A 1,400 kg robot arm stands on this part, which spreads its load to the anchors of a factory floor. Measured from the robot's vertical axis, with x to the rear, the base is held by eight M20 screws at (±270, ±220) and (±220, ±270), which reach 25 mm below its underside, and its connector box reaches back to x 480; the floor has four M36 anchors at x -380 and 420, y ±380. A crash tips the base with 77 kNm in any direction, the hall is dry but dirty, fitters handle the part by crane, it must stay inside 1.1 m square, and 300 are needed a year.

The job is flat, so a plate is enough: S235, 30 mm thick, plasma-cut to 940 × 900 mm, then drilled and tapped. That leaves 70 mm from each anchor's centre to the edges, and covers the connector box by 10 mm.

Tipping diagonally loads one anchor most, with 77 × √(1/1.52² + 1/1.6²) = 70 kN. The weak section runs diagonally through a pair of M20 holes, 219 mm from the anchor. It is 636 mm wide, or 589 mm less its holes, so 70 kN × 219 mm gives about 174 MPa, against a yield near 225.

The M20 threads go right through, so the screws' 25 mm engage fully and the taps clear their chips. The anchor holes are 39 mm, which gives M36 studs 1.5 mm all round. The corners are cut off by 50 mm, and the top edges have a 1.5 mm chamfer for hands and paint.

CAD program (build123d, mm):

```python
"""Floor plate."""

import math
from collections import namedtuple
from build123d import *

Seat = namedtuple("Seat", "name on d depth cored lead over", defaults=(0, 0, 0, 5))  # round face or bore; with a lead-in it is a fit, H7
Flat = namedtuple("Flat", "name on length width over corner", defaults=(5, 10))
Back = namedtuple("Back", "name on d outside")  # the rear face of a flange, from d outward
Holes = namedtuple("Holes", "name on points d depth thread pitch sink reamed point", defaults=(0, 0, None, False, 140))
Keyseat = namedtuple("Keyseat", "d z key")


def up(z, x=0, y=0):
    return Plane((x, y, z), (1, 0, 0), (0, 0, 1))


def rear(x, y=0, z=0):
    return Plane((x, y, z), (0, 1, 0), (1, 0, 0))


def four(x, y):
    return [(x, y), (-x, y), (-x, -y), (x, -y)]


def oblong(x0, x1, y0, y1, radius=0):
    return [(x0, y0, radius), (x1, y0, radius), (x1, y1, radius), (x0, y1, radius)]


def centred(length, width, radius=0):
    return oblong(-length / 2, length / 2, -width / 2, width / 2, radius)


def tapped(name, on, points, size, thread, pitch=0):
    pitch = pitch or PITCH[size]
    return Holes(name, on, points, size, thread + math.ceil(3 * pitch), thread, pitch)


PLATE_THICK = 30
STOCK = 4
PITCH = {3: 0.5, 4: 0.7, 5: 0.8, 6: 1, 8: 1.25, 10: 1.5, 12: 1.75, 16: 2, 20: 2.5}
PLATE_OUTLINE = oblong(-450, 490, -450, 450, -50)
PLATE_EDGE = 1.5  # chamfer on top of the plasma cuts
ANCHOR_HOLES = Holes("anchor holes", up(PLATE_THICK), [(x + 20, y) for x, y in four(400, 380)], 39, PLATE_THICK)
FOOT_SPOTS = four(270, 220) + four(220, 270)
PLATE_THREADS = tapped("base threads", up(PLATE_THICK), FOOT_SPOTS, 20, PLATE_THICK + 5)
PLATE_TOOLING = Holes("tooling holes", up(PLATE_THICK), four(245, 245), 6.6, PLATE_THICK)  # under the feet


def contour(corners, closed=True):
    """The way round an outline, as points (x, y, radius); a radius, positive to the left, is that of the arc which ends there."""
    way = []
    for k, corner in enumerate(corners):
        size = corner[2] if len(corner) > 2 and (closed or 0 < k < len(corners) - 1) else 0
        if not size:
            way.append((corner[0], corner[1], 0))
            continue
        here = Vector(*corner[:2])
        back, on = ((Vector(*corners[(k + step) % len(corners)][:2]) - here).normalized() for step in (-1, 1))
        leg = -size if size < 0 else size / math.tan(math.radians(back.get_angle(on)) / 2)
        a, b = here + back * leg, here + on * leg
        way += [(a.X, a.Y, 0), (b.X, b.Y, math.copysign(max(size, 0), on.cross(back).Z))]
    return way


def outline(corners):
    way = contour(corners)
    with BuildSketch() as sketch:
        with BuildLine():
            for a, b in zip(way, way[1:] + way[:1]):
                if b[2]:
                    RadiusArc(a[:2], b[:2], -b[2])
                elif math.dist(a[:2], b[:2]) > 1e-6:
                    Line(a[:2], b[:2])
        make_face()
    return sketch.sketch


def disc(diameter, hole=0):
    with BuildSketch() as sketch:
        Circle(diameter / 2)
        if hole:
            Circle(hole / 2, mode=Mode.SUBTRACT)
    return sketch.sketch


def slot(length, width, angle=0):
    with BuildSketch() as sketch:
        SlotOverall(length, width, rotation=angle)
    return sketch.sketch


def spun(on, corners):
    """A body of revolution about the normal of a plane, from corners (r, z)."""
    with BuildPart() as solid:
        revolve(Plane.XZ * outline(corners))
    return on * solid.part


def slab(on, sketch, height, edge=0):
    """A wall, rib or room that is formed by a core, and so needs no draft."""
    with BuildPart() as solid:
        extrude(sketch, height, dir=(0, 0, 1))
        if edge:
            fillet(solid.faces().filter_by(Plane.XY).edges(), edge)
    return on * solid.part


def drill_point(diameter, angle):
    return diameter / 2 * math.tan(math.radians(90 - angle / 2))


def cutter(cut):
    """The solids that a machined feature takes away."""
    if isinstance(cut, Flat):
        return [slab(cut.on, outline(centred(cut.length, cut.width, cut.corner)), cut.over)]
    if isinstance(cut, Back):
        return [slab(cut.on, disc(cut.outside, cut.d), 2 * STOCK)]
    if isinstance(cut, Keyseat):
        return [slab(rear(cut.d / 2 - cut.key.shaft_depth, 0, cut.z), slot(cut.key.length, cut.key.width, 90), cut.key.shaft_depth)]
    r = abs(cut.d) / 2
    if isinstance(cut, Seat):  # a negative diameter is a spigot, cleared out to "cored"
        rest, mouth = (0, r + cut.lead) if cut.d > 0 else (cut.cored / 2, r - cut.lead)
        return [spun(cut.on, [(rest, -cut.depth), (r, -cut.depth), (r, -cut.lead), (mouth, 0), (mouth, cut.over), (rest, cut.over)])]
    core = r - cut.pitch / 2
    wall = [(core, -cut.depth), (core, -cut.thread), (r, -cut.thread)] if cut.thread else [(r, -cut.depth)]
    mouth = [(r, -cut.sink[1]), (cut.sink[0] / 2, -cut.sink[1]), (cut.sink[0] / 2, 1)] if cut.sink else [(r, 1)]
    hole = spun(Plane.XY, [(0, -cut.depth - drill_point(2 * core, cut.point)), *wall, *mouth, (0, 1)])
    return [cut.on.location * Pos(*p) * hole for p in cut.points]


def machine(*cuts):
    """Cuts faces and seats, then all holes, from the piece that is being built."""
    for holes in (False, True):
        if solids := [solid for cut in cuts if isinstance(cut, Holes) == holes for solid in cutter(cut)]:
            add(solids, mode=Mode.SUBTRACT)


def plate(corners, thick, *cuts, windows=()):
    with BuildPart() as piece:
        extrude(outline(corners), thick, dir=(0, 0, 1))
        for window in windows:
            extrude(outline(window), thick, dir=(0, 0, 1), mode=Mode.SUBTRACT)
        machine(*cuts)
    return piece.part


with BuildPart() as floor:
    add(plate(PLATE_OUTLINE, PLATE_THICK, ANCHOR_HOLES))
    chamfer(floor.faces().sort_by(Axis.Z)[-1].edges(), PLATE_EDGE)
    machine(PLATE_THREADS, PLATE_TOOLING)

result = floor.part
```
